In a small dancing robot, a link runs parallel to each thigh and keeps the foot level while the leg swings 20° each way. Any slack in it lets the whole body rock, so play counts more than strength.

Datum: the shoulder of the upper pin. That pin is steel, 3.6 mm in diameter, with 2.9 mm between its shoulder and a 5.6 mm head. The lower pin is steel, 3 mm, parallel to it and 42.1 mm away. On it the foot leaves 8.5 mm of room, beginning level with the datum and reaching toward the upper pin's head.

The link works 12 mm behind the thigh's pivots; at full swing that leaves a lever of 11 mm. At the motor's current limit the tyre pulls with up to 2 N, 92 mm below the knee, so the link carries 2 x 92/11 = 17 N, in push or pull. It is greased at assembly and used indoors. 200,000 a year.

Acetal runs well on steel pins and moulds accurately, so the link can be one injection moulding with its bearings in it. Both bores have just 0.08 mm of play: 3.68 and 3.08 mm.

The bar is 5 mm wide and 4 thick. At the upper eye it thins to 2.6 mm, which fits under the pin's head with 0.3 mm to spare. That eye is the weakest section: (6.8 - 3.68) x 2.6 = 8 mm², so 17 N makes 2.1 MPa, very little for acetal.

The lower eye grows into a hub 8.1 mm long, nearly all the room in the foot. The long bore keeps the link from tilting on its pin. Chamfers at the bores' mouths help the pins in. Bores and hub all point one way, so two mould plates are enough.

The model, in build123d:

```python
"""Thigh link."""

import cmath
import math
from build123d import *

RIB_DRAFT = 0.6
CLOSE_RUN = 0.08  # play, on the diameter, on the steel pins of the legs; more would rock the body
LEAD_IN = 0.4  # chamfer at the mouth of a hole and the tip of a pin
HIP, KNEE = (0, 134), (3, 92)  # y, z
BOOT_X = 41
LINK_X = 32.7
LINK_T = 4
LINK_W = 5
LEG_PIN = 3
PIVOT_D = 3.6
ROD_T = 2.6


def tan(degrees):
    return math.tan(math.radians(degrees))


def outline_edges(points, z=0, inset=0):
    """Lines and arcs round (x, y) or (x, y, corner radius), set in by inset."""
    spots = [complex(*p[:2]) for p in points]
    hand = math.copysign(1, sum((a.conjugate() * b).imag for a, b in zip(spots, spots[1:] + spots[:1])))
    at, corners = lambda p: Vector(p.real, p.imag, z), []
    for k, p in enumerate(spots):
        come, go = ((b - a) / abs(b - a) for a, b in ((spots[k - 1], p), (p, spots[(k + 1) % len(spots)])))
        turn = cmath.phase(go / come)
        left = 1j * (come + go) / abs(come + go)
        p += hand * inset * left / math.cos(turn / 2)
        if len(points[k]) < 3 or not points[k][2]:
            corners.append([p])
            continue
        radius = max(points[k][2] - inset * hand * math.copysign(1, turn), 0.3)
        reach = radius * math.tan(abs(turn) / 2)
        corners.append([p - come * reach, p + left * math.copysign(radius / math.cos(turn / 2) - radius, turn), p + go * reach])
    edges = []
    for here, there in zip(corners, corners[1:] + corners[:1]):
        if len(here) == 3:
            edges.append(Edge.make_three_point_arc(*map(at, here)))
        edges.append(Edge.make_line(at(here[-1]), at(there[0])))
    return edges


def outline(points, z=0, inset=0):
    return Wire(outline_edges(points, z, inset))


def peg(at, d, z0, z1, draft=0):
    """A round pin, d across at z0, narrowing toward z1 by draft."""
    foot = Plane((*at, z0), z_dir=(0, 0, z1 - z0))
    if not draft:
        return Solid.make_cylinder(d / 2, abs(z1 - z0), foot)
    return Solid.make_cone(d / 2, d / 2 - abs(z1 - z0) * tan(draft), abs(z1 - z0), foot)


def turned(profile, at=Location()):
    """The profile (radius, z[, corner radius]) revolved about Z."""
    return Solid.revolve(Face(outline(profile)).moved(Rot(90, 0, 0)), 360, Axis.Z).moved(at)


def led_in(at, d, z0, z1, draft=0, lead=LEAD_IN):
    """A peg with a chamfer at z0: the flared mouth of a hole, or, if lead is negative, the tip of a pin."""
    r, land = d / 2, z0 + math.copysign(lead, z1 - z0)
    return turned([(0, z0), (r + lead, z0), (r, land), (r - abs(z1 - land) * tan(draft), z1), (0, z1)], Pos(*at))


def strip(path, width):
    """The outline of a band along a path of (x, y) or (x, y, bend radius)."""
    spots, sides = [complex(*p[:2]) for p in path], ([], [])
    for k, p in enumerate(spots):
        ways = [(b - a) / abs(b - a) for a, b in zip(spots[max(k - 1, 0):k + 1], spots[max(k - 1, 0) + 1:k + 2])]
        turn, left = cmath.phase(ways[-1] / ways[0]), 1j * sum(ways) / abs(sum(ways))
        for side, way in zip(sides, (1, -1)):
            q = p + way * left * width / 2 / math.cos(turn / 2)
            side.append((q.real, q.imag, path[k][2] - way * math.copysign(width / 2, turn) if len(path[k]) > 2 else 0))
    return sides[0] + sides[1][::-1]


LINK_HUB = BOOT_X - 0.2 - LINK_X  # the lower eye reaches the boot's seam

knee, eye = (0, -math.dist(HIP, KNEE)), 6.4
with BuildPart() as link:
    with BuildSketch():
        Polygon(*strip([(0, 0), knee], LINK_W), align=None)
        Circle(PIVOT_D / 2 + 1.6)
        with Locations(knee):
            Circle(eye / 2)
    extrude(amount=LINK_T)
    add(peg((0, 0), PIVOT_D + 3.6, ROD_T, LINK_T), mode=Mode.SUBTRACT)  # for the pin's head
    add(peg(knee, eye - 0.2, LINK_T, LINK_HUB, RIB_DRAFT))
    add([led_in((0, 0), PIVOT_D + CLOSE_RUN, ROD_T, 0, lead=0.3), led_in(knee, LEG_PIN + CLOSE_RUN, LINK_HUB, 0)], mode=Mode.SUBTRACT)

result = link.part
```
